A short shaft in a robot's wrist carries a mitre gear at one end and a spur gear at the other. Distances run from the mitre gears' crossing point. The mitre gear has a 15 mm bore, 17 mm long, and its hub ends at 33.5 mm, followed by a shim of about 0.5 mm. Two 17 × 35 × 10 mm angular-contact bearings lie at 36 to 46 and 64 to 74 mm, with a loose spacer between their inner rings. The spur gear, also with a 15 mm bore, stands from 74 to 92 mm. Both gears have 5 × 5 × 14 mm keys. Peak torque is 21 N m, at up to 3,100 rpm. At two a robot, that makes 3,000 a year.

I clamp the whole stack against one collar, 21 mm across and 2 mm thick. On one side it backs the mitre gear and its shim, on the other the first bearing. The spur gear then presses bearing, spacer and bearing together, and the spacer's length sets the preload.

For that the shaft must stay shorter than its stack. The bearing seats end 0.5 mm before the second bearing does, and the shaft ends 1 mm inside the spur gear. An M5 thread in each end pulls the gears home.

The seats are ground in one holding: 17.011 mm for the bearings and 15.02 mm for the gears. Between the bearings the shaft is relieved to 16 mm, so the first one need not be pressed along that stretch.

Where the first bearing comes off the relief, a plain step of 0.5 mm would catch its ring. So its seat begins with a 0.5 mm chamfer, which a 13 mm seat can spare beside a 10 mm bearing. Bare end threads would give the grinder nothing to hold the shaft by, so each opens in a 60° centre, 8 mm across, which leaves 9.9 mm of thread. And a grinding wheel leaves a radius where it meets a collar, which would hold the shim, bored 15.1 mm, off its face. Both seats have a groove there, 1 mm wide and 0.2 mm deep, in which the wheel runs out.

C45 is strong enough unhardened. At a key seat, counting only a 12 mm core with the M5 hole in it, 21 N m gives 21,000 × 6 / 1,974 = 64 MPa of shear. The mitre teeth, 17.5 mm from the axis and as far from the crossing point, also push sideways with 21,000 / 17.5 = 1,200 N. At the key seat's inner end, at 32.5 mm, that bends the core with 1,200 × 15 × 6 / 987 = 109 MPa. Together they make √(109² + 3 × 64²) = 155 MPa, about half of the 305 MPa at which normalised C45 yields.

The shaft turns under that push, so the bending reverses at every turn and must stay below the fatigue strength too. On the full 15 mm section with its hole, the bending is 18,000 × 7.5 / 2,454 = 55 MPa and the shear 21,000 × 7.5 / 4,909 = 32 MPa. The key seat's end raises them about 2.5 and 1.5 times, to 138 and 48 MPa, which together make √(138² + 3 × 48²) = 161 MPa. The groove between mitre gear and collar is a notch too. At the collar, 34 mm from the crossing point, the shaft is solid and 14.62 mm across. The bending there is 1,200 × 16.5 × 7.31 / 2,243 = 65 MPa and the shear 21,000 × 7.31 / 4,485 = 34 MPa. The groove's corners, of 0.2 mm radius, raise them up to 2.5 and 1.8 times, to 163 and 61 MPa, which together make √(163² + 3 × 61²) = 194 MPa. At the bearing's groove the shaft is thicker and the stress lower. Normalised C45 with a milled surface bears about 250 MPa of reversed bending.

CAD program (FreeCAD, mm):

```python
"""Cross shaft. z = 0 is its end in the mitre gear, 17 mm from the mitre gears' crossing point; z runs toward the spur gear."""

import math
import FreeCAD as App
import Part
from FreeCAD import Vector

TIGHT, SNUG = 0.02, 0.011  # over size, on the gears' seats and on the bearings' seats
LEAD_IN = 0.5
DRILL_POINT = 140
PITCH = 0.8  # of the M5 end threads
STUB = 15  # the gears' seats
KEY_WIDTH, KEY_HEIGHT, KEY_LENGTH, KEY_SUNK = 5, 5, 14, 3  # DIN 6885-1
CROSS_COLLAR = 2
CROSS_SHAFT = [(STUB + TIGHT, 17), (21, CROSS_COLLAR), (17 + SNUG, 13), (16, 12), (17 + SNUG, 12.5), (STUB + TIGHT, 17.5)]  # steps of (diameter, length) from z = 0
CROSS_KEYS = [(STUB, 8.5), (STUB, 65.5)]
COLLAR_GROOVES = [(STUB + TIGHT, STUB + TIGHT - 0.4, 16, 1), (17 + SNUG, 17 + SNUG - 0.4, 19, 1)]  # seat, floor, start, width; the grinding wheel runs out in them; their corners have 0.2 mm radius
RELIEF, RELIEF_START = 16, 32  # its diameter, and where the first bearing's seat ends
CENTRE, CENTRE_ANGLE = 8, 60  # in each end, to grind between


def spun(points):
    """A solid of revolution about z through (radius, z)."""
    corners = [Vector(r, 0, z) for r, z in points]
    face = Part.Face(Part.makePolygon(corners + corners[:1]))
    return face.revolve(Vector(0, 0, 0), Vector(0, 0, 1), 360)


def contour(steps, chamfer=LEAD_IN):
    """(radius, z) along a row of steps, with a lead-in on each edge whose step is at least 1.5 chamfers high."""
    points, z = [], 0
    for k, (d, length) in enumerate(steps):
        for end, other, way in ((z, k - 1, 1), (z + length, k + 1, -1)):
            rise = (d - steps[other][0]) / 2 if 0 <= other < len(steps) else 2 * chamfer
            if rise >= 1.5 * chamfer and length > 2 * chamfer:
                edge = [(d / 2 - chamfer, end), (d / 2, end + way * chamfer)]
            else:
                edge = [(d / 2, end)]
            points += edge[::way]
        z += length
    return points


def key_seat(d, middle):
    x, r, h = d / 2 - KEY_SUNK, KEY_WIDTH / 2, (KEY_LENGTH - KEY_WIDTH) / 2
    a, b = Vector(x, -r, middle - h), Vector(x, -r, middle + h)
    c, e = Vector(x, r, middle + h), Vector(x, r, middle - h)
    outline = Part.Wire([
        Part.LineSegment(a, b).toShape(),
        Part.Arc(b, Vector(x, 0, middle + h + r), c).toShape(),
        Part.LineSegment(c, e).toShape(),
        Part.Arc(e, Vector(x, 0, middle - h - r), a).toShape(),
    ])
    return Part.Face(outline).extrude(Vector(KEY_HEIGHT, 0, 0))


def end_thread(size, z, way):
    """A tapped hole in the end that faces way (1 or -1) along z, with its pilot drill's point."""
    depth = 2.5 * size
    pilot, pilot_depth = size - PITCH, depth + 3 * PITCH
    point = pilot_depth + pilot / 2 / math.tan(math.radians(DRILL_POINT / 2))
    side = [(0, 0), (size / 2, 0), (size / 2, depth), (pilot / 2, depth), (pilot / 2, pilot_depth), (0, point)]
    return spun([(r, z - way * down) for r, down in side])


def centre(z, way):
    """A centre in the mouth of an end thread."""
    depth = CENTRE / 2 / math.tan(math.radians(CENTRE_ANGLE / 2))
    return spun([(0, z), (CENTRE / 2, z), (0, z - way * depth)])


length = sum(step[1] for step in CROSS_SHAFT)
shaft = spun([(0, 0)] + contour(CROSS_SHAFT) + [(0, length)])

for seat, floor, start, width in COLLAR_GROOVES:
    edge, end = seat + 1, start + width
    shaft = shaft.cut(spun([(edge / 2, start), (floor / 2, start), (floor / 2, end), (edge / 2, end)]))

# A chamfer from the relief up to the first bearing's seat, where the step is too low for contour to give one
r = RELIEF / 2
shaft = shaft.cut(spun([(r, RELIEF_START), (r + 1, RELIEF_START - 1), (r + 1, RELIEF_START)]))

for d, middle in CROSS_KEYS:
    shaft = shaft.cut(key_seat(d, middle))

for z, way in ((0, -1), (length, 1)):
    shaft = shaft.cut(end_thread(5, z, way))
    shaft = shaft.cut(centre(z, way))

result = shaft.removeSplitter()
Part.show(result)
```
